The 11 kW motor of a granulator sits on a plate that swings about a shaft, so that its belts can be tensioned. Two lugs on the deck hold this shaft, one near each end. We build 150 machines a year and need 300 lugs.

- The shaft is 18 in diameter, and its axis lies 45 above the steel deck.
- Along the shaft each lug has 13.2 of room, between the end of the swinging tube and the shaft's retaining clip.
- One straight shaft must slide through both lugs, which stand 334 apart.
- The belts pull the motor with 3.2 kN at 45 degrees, 2.26 kN of it level. The pulley overhangs the shaft, so the nearer lug takes 1.37 times that: 3.1 kN, parallel to the deck and square to the shaft.
- The shaft hardly turns: the motor swings only when the belts are set.

Each lug is a plain eye of 12 mm S235 plate, laser-cut and welded upright on the deck. The 12 mm fills the space between tube and clip with 1.2 to spare.

The belts push the eye sideways in the plate's own plane, where it is stiffest. At the foot the moment is 3.1 kN x 45 mm = 140 N·m. The foot is 52 wide, so the stress is 26 MPa. Upward the bending fades, and the lug tapers to 32 at its top, with corners rounded 14. At least 9 mm of metal is left round the reamed hole.

Under the lug farther from the pulley, the last 6 mm of the foot lie over the end of an air slot in the deck. There the foot has nothing to be welded to on its side toward the other lug, so the weld stops short of the slot. That lug carries only 0.37 x 2.26 = 0.84 kN, so the other 46 mm of its foot see 9 MPa.

The shaft presses on the bore with 3,100 / (18 x 12) = 14 MPa. As it moves only for belt setting, the lug needs no bush.

What matters more is that both holes line up. Welding would tilt two finished bores, and the shaft would jam. They are therefore reamed to 18 in one pass after both lugs are welded on. A hole laser-cut to 18 would leave the reamer nothing to cut. The laser therefore cuts it to 16, as the model shows, which leaves 1 mm all round. A core drill then opens both holes ahead of the reamer.

The model, in CadQuery:

```python
"""Mount lug, with its hole as laser-cut, before it is welded on and reamed. The origin lies on the shaft's axis, 45 above the deck."""

import cadquery as cq

UNDER = 135
DECK_THICK = 6
DECK = UNDER + DECK_THICK
HINGE_D = 18
REAM_STOCK = 2  # on the diameter, for core drill and reamer after welding
MOTOR_Z = 352
MOTOR_HEIGHT = 160
MOUNT_THICK = 12
MOUNT_Y = (532, 855)
MOUNT_TUBE = 32
MOUNT_Z = MOTOR_Z - MOTOR_HEIGHT - MOUNT_THICK
MOUNT_PIVOT = (MOUNT_Y[0] - MOUNT_TUBE / 2, MOUNT_Z + MOUNT_THICK / 2)
height = MOUNT_PIVOT[1] - DECK
width = 26
thick = MOUNT_THICK
hole = HINGE_D - REAM_STOCK

result = (
    cq.Workplane("YZ")
    .polyline([(-width, -height), (width, -height), (16, 18), (-16, 18)])
    .close()
    .extrude(thick)
    .edges("|X")
    .edges(">Z")
    .fillet(14)
    .faces(">X")
    .workplane(origin=(0, 0, 0))
    .hole(hole)
)
```
